Please design the small gear that turns a robot's claw about its own axis. A geared motor drives it by a 6 mm hexagon shaft, which ends 15 mm from the motor's face. It meshes with a steel wheel of module 1, 58 teeth and 20° pressure angle, whose 8 mm wide rim starts 7 mm from that face. The axes are 44 mm apart, and the wheel's teeth are cut 0.1 mm thin for backlash.

The motor gives 6 Nm, and shocks from the claw reach 7.2 Nm at this gear. The claw turns both ways, often by small amounts under load, and the operator notices any looseness. The housing leaves a round pocket of 34.5 mm. The mesh is greased and sealed in, and should last as long as the robot. 100 a year.

A centre distance of 44 mm at module 1 means 88 teeth in all, so this gear has 30. Its 32 mm tip circle clears the pocket by 1.25 mm all round. It is 8 mm wide, like the wheel, and ends level with the shaft.

At 7.2 Nm the teeth carry 7.2 / 0.015 = 480 N, roughly 170 MPa at the root. Wear matters more: each tooth here meshes 1.9 times per turn of the claw. So the gear is hobbed from 16MnCr5 and case-hardened, which gives hard flanks on a tough core.

A hexagon bore takes the torque without a key. Quenching moves the bore slightly, so I make it 6.12 mm across flats for the 6 mm shaft. Retaining compound fills that gap, which removes the looseness there and keeps the gear in place. The mesh keeps some: these teeth are 0.1 mm thin, like the wheel's, so that they don't bind, and the 0.2 mm together let the claw turn 0.4° freely. There is no hub, as the 8 mm bore needs none: 7.2 Nm press the hexagon's flats with about 150 MPa at most, which both steels bear easily.

The model, in CadQuery:

```python
"""Roll pinion. Case-hardened; its bonded hexagon has room for the quench. z = 0 is its end toward the motor, 7 mm from the motor's face."""

from math import acos, cos, pi, radians, sin, tan
import cadquery as cq

HARD_HEX_PLAY = 0.12
GEARMOTOR_HEX = 6
ROLL_PINION_TEETH = 30
GEAR_W = 8


def hexagon(across_flats):
    return cq.Workplane("XY").polygon(6, across_flats / cos(pi / 6))


def gear(module, teeth, backlash):
    """Involute teeth of 20 degrees, one of them on +x."""
    pitch = module * teeth / 2
    pressure = radians(20)
    base, root, tip = pitch * cos(pressure), pitch - 1.25 * module, pitch + module
    start = max(base, root)
    middle = (start + tip) / 2

    def flank(tooth, r, side):
        roll = acos(min(base / r, 1))
        half = pi / teeth / 2 - backlash / pitch / 2 + tan(pressure) - pressure - tan(roll) + roll
        angle = 2 * pi * tooth / teeth + side * half
        return r * cos(angle), r * sin(angle)

    profile = cq.Workplane("XY").moveTo(*flank(0, root, -1))
    for k in range(teeth):
        if root < base:
            profile = profile.lineTo(*flank(k, base, -1))
        profile = (
            profile.threePointArc(flank(k, middle, -1), flank(k, tip, -1))
            .lineTo(*flank(k, tip, 1))
            .threePointArc(flank(k, middle, 1), flank(k, start, 1))
        )
        if root < base:
            profile = profile.lineTo(*flank(k, root, 1))
        if k < teeth - 1:
            profile = profile.lineTo(*flank(k + 1, root, -1))
    return profile.close()


pinion = (
    gear(1, ROLL_PINION_TEETH, 0.1)
    .extrude(GEAR_W)
    .cut(hexagon(GEARMOTOR_HEX + HARD_HEX_PLAY).extrude(GEAR_W))
)

result = pinion
```
